The first gear mesh of a servo starts on a motor shaft only 1 mm thick. Design the pinion for it.

Heights are from the gear deck. From 0 to 1.4 mm the shaft has a flat 0.4 mm from its axis; below 0 it is fully round, which makes a small shoulder. The driven wheel has 48 teeth of module 0.3, 20 degrees, lies from 0.32 to 1.12 mm at 8.4 mm centres, and will take any profile shift that the centres leave it. The ratio is 6. The pinion runs in a round pocket 4 mm across whose roof is at 1.9 mm.

Peak torque is 20 mN m, in both directions, and the speed reaches 28,000 rpm in grease. One per servo, 5,000 servos a year.

A ratio of 6 against 48 teeth leaves 8, few enough for the hob to undercut them badly. A shift of +0.5 removes almost all of that. It also lifts the root from 1.65 to 1.95 mm, so 0.46 mm of metal stands round the bore instead of 0.31. The tips are turned to 3.2 mm, which leaves 0.4 mm to the pocket's wall.

The tooth force is small, 0.020 / 0.0012 = 17 N, but these teeth see more contacts than any others in the train. I hob them from 16MnCr5 and case-harden them.

A press fit would strain such a thin rim and push on the motor's bearings. The bore is therefore broached with the shaft's flat and is 0.03 mm larger across. The flat drives, and retaining compound fills the gap. The pinion is 1.4 mm long although the wheel is only 0.8 mm wide: it uses the full length of the flat and covers the wheel on both sides.

CAD program (FreeCAD, mm):

```python
"""Motor pinion."""

import math

import FreeCAD as App
import Part
from FreeCAD import Vector

STAGE_1 = dict(module=0.3, pinion=8, shift=0.5, tip_d=3.2, backlash=0.03)
PRESSURE_ANGLE = 20
MOTOR_PINION_L = 1.4
MOTOR_SHAFT_D = 1
SHAFT_FLAT = 0.4
BOND_PLAY = 0.03


def polar(radius, angle):
    return Vector(radius * math.cos(angle), radius * math.sin(angle), 0)


def involute(angle):
    return math.tan(angle) - angle


def gear_of(stage, teeth, shift, tip_d=None):
    m = stage["module"]
    return m, teeth, shift, tip_d or m * (teeth + 2 + 2 * shift), m * (teeth - 2.5 + 2 * shift), stage["backlash"] / 2


def pinion(stage):
    return gear_of(stage, stage["pinion"], stage["shift"], stage["tip_d"])


def spline(points):
    curve = Part.BSplineCurve()
    curve.interpolate(points)
    return curve.toShape()


def toothed(gear):
    """An involute outline with a tooth on +x."""
    module, teeth, shift, tip_d, root_d, thinning = gear
    angle, pitch_r = math.radians(PRESSURE_ANGLE), module * teeth / 2
    base_r, root_r, tip_r = pitch_r * math.cos(angle), root_d / 2, tip_d / 2
    thickness = module * (math.pi / 2 + 2 * shift * math.tan(angle)) - thinning

    def half(r):
        return thickness / (2 * pitch_r) + involute(angle) - involute(math.acos(min(1, base_r / r)))

    flank = [root_r + (tip_r - root_r) * k / 5 for k in range(6)]
    step = 2 * math.pi / teeth
    edges = []
    for at in (k * step for k in range(teeth)):
        edges.append(spline([polar(r, at - half(r)) for r in flank]))
        edges.append(Part.Arc(*[polar(tip_r, at + side * half(tip_r)) for side in (-1, 0, 1)]).toShape())
        edges.append(spline([polar(r, at + half(r)) for r in reversed(flank)]))
        edges.append(Part.Arc(*[polar(root_r, at + turn) for turn in (half(root_r), step / 2, step - half(root_r))]).toShape())
    return Part.Face(Part.Wire(edges))


def flatted(play=0):
    """The motor's shaft where the pinion sits, larger across by play."""
    radius = (MOTOR_SHAFT_D + play) / 2
    corner = math.acos((SHAFT_FLAT + play / 2) / radius)
    start, end = polar(radius, corner), polar(radius, -corner)
    arc = Part.Arc(start, polar(radius, math.pi), end).toShape()
    flat = Part.LineSegment(end, start).toShape()
    return Part.Face(Part.Wire([arc, flat]))


gear = toothed(pinion(STAGE_1)).extrude(Vector(0, 0, MOTOR_PINION_L))
gear = gear.cut(flatted(BOND_PLAY).extrude(Vector(0, 0, MOTOR_PINION_L)))

result = gear
Part.show(result)
```
